A toothed belt runs along the left side of a robot's forearm, and this part shuts it in. Datum: the wrist's bend axis, x forward, z up, y outward.
- It closes on a flat rim at y = 68, about 10 mm wide, with a gasket squeezed to 0.8 mm.
- Forearm outline at y = 0, drawn in by 1.5° of draft up to the rim: a band round circles (x, z, radius) (0, 0, 57), (-450, 94.6, 30) and (-497, -2, 35), hollowed by (-25, 211, 150) above and (-330, -298, 300) below.
- Eight M4 threads, 11 mm deep, lie 7 mm inside that outline, nearest to (47, 22), (22, 48), (-215, 95), (-450, 130), (-450, -30), (-215, -10), (35, -45) and (-520, 50).
- Pulleys and shafts reach y = 85.
- It gets knocked against fixtures and showered with spatter. IP54.
- The forearm should stay slim and light.
- 300 a year.

Knocks and spatter rule out a thin plastic lid, and the curved outline with a deep rim suits casting. It is sand cast in A356, with only the joint face, screw notches and holes machined, then painted.

The cover reaches y = 91. With a 4 mm wall its inside is at 87, which clears the pulleys by 2 mm. A 12 mm radius round the outer edge lets it slide off a fixture instead of catching.

The rim is 12.8 mm wide, so it covers the gasket and leaves metal round the screws. Its edge lies 1.8 mm inside the given outline, where the draft leaves the forearm's rim, so the two run flush.

The screw heads sit in notches 9.2 mm wide that run out through the edge. There are 10 mm of metal under each head. M4 x 20 screws then reach about 9 mm into the threads, and no head stands proud.

The model, in CadQuery:

```python
"""J5 belt cover."""

import math
import cadquery as cq

DRAFT = 1.5
STOCK = 3  # on cast faces that are machined
EDGE_BREAK = 0.8  # the chamfer where such a face meets the cast skin


def arcs_of(outline, inset=0):
    """An outline is a band laid anticlockwise round circles (x, y, r), a hollow where r is negative. Gives each circle's arc: start, middle, end."""
    circles, headings, out = [(x, y, r - inset) for x, y, r in outline], [], []
    for (x0, y0, r0), (x1, y1, r1) in zip(circles, circles[1:] + circles[:1]):
        headings.append(math.atan2(y1 - y0, x1 - x0) - math.asin((r1 - r0) / math.hypot(x1 - x0, y1 - y0)))
    for (x, y, r), come, go in zip(circles, headings[-1:] + headings, headings):
        turn = (go - come) % math.tau if r > 0 else -((come - go) % math.tau)
        out.append([(x + r * math.sin(a), y - r * math.cos(a)) for a in (come, come + turn / 2, go)])
    return out


def outline_wire(outline, y, inset=0):
    """The outline in the side view, laid at y."""
    arcs = arcs_of(outline, inset)
    wire = cq.Workplane("XZ", origin=(0, y, 0)).moveTo(*arcs[-1][2])
    for start, middle, end in arcs:
        wire = wire.lineTo(*start).threePointArc(middle, end)
    return wire.close()


def drafted(outline, sections):
    """The outline drawn straight through sections of (y, inset)."""
    wires = [outline_wire(outline, y, inset).val() for y, inset in sections]
    return cq.Workplane(obj=cq.Solid.makeLoft(wires, True))


GASKET_GAP = 0.8
TIP_R = 57
RIM_Y = 68
COVER_Y = 91
COVER_RIM_W = 14.5
COVER_WALL = 4
COVER_SEAT = 10
SCREW_CLEARANCE = 4.5
NOTCH_R = 4.6
OUTLINE = [(0, 0, TIP_R), (-25, 211, -150), (-450, 94.6, 30), (-497, -2, 35), (-330, -298, -300)]
# x and z of each screw, 7 inside the outline, and of the point on the outline that its notch runs out to
COVER_SCREWS = [
    ((45.3, 21.2), (51.6, 24.2)),
    ((20.8, 45.5), (23.7, 51.8)),
    ((-217.0, 81.8), (-216.0, 88.8)),
    ((-450.0, 117.6), (-450.0, 124.6)),
    ((-454.8, -16.6), (-452.4, -23.2)),
    ((-214.6, -8.0), (-216.0, -14.9)),
    ((30.7, -39.5), (35.0, -45.0)),
    ((-505.0, 41.8), (-511.1, 45.2)),
]

COVER_FACE, COVER_INSET = RIM_Y + GASKET_GAP, 1.7
CAST_FACE = COVER_FACE - STOCK
SEAT_Y = COVER_FACE + COVER_SEAT


def cover_skin():
    slope = math.tan(math.radians(DRAFT))
    face_inset = COVER_INSET + STOCK * slope
    edge_high = EDGE_BREAK / (1 + slope)  # a 45 degree chamfer up to the drafted wall
    sections = [
        (COVER_FACE, face_inset + EDGE_BREAK),
        (COVER_FACE + edge_high, face_inset + edge_high * slope),
        (COVER_Y, face_inset + (COVER_Y - COVER_FACE) * slope),
    ]
    return drafted(OUTLINE, sections).faces(">Y").edges().fillet(12)


def cover_room():
    top = COVER_Y - COVER_WALL
    taper = (top - CAST_FACE) * math.tan(math.radians(2))
    return drafted(OUTLINE, [(CAST_FACE, COVER_RIM_W), (top, COVER_RIM_W + taper)]).faces(">Y").edges().fillet(4)


cover = cover_skin().cut(cover_room())

# Notches for the screws
for seat, edge in COVER_SCREWS:
    notch = outline_wire([(*seat, NOTCH_R), (*edge, NOTCH_R)], SEAT_Y).extrude(-(COVER_Y - SEAT_Y))
    cover = cover.cut(notch)

# Screws
screws = (
    cq.Workplane("XZ", origin=(0, SEAT_Y, 0))
    .pushPoints([seat for seat, edge in COVER_SCREWS])
    .circle(SCREW_CLEARANCE / 2)
    .extrude(COVER_SEAT + 1)
)
cover = cover.cut(screws)

result = cover
```
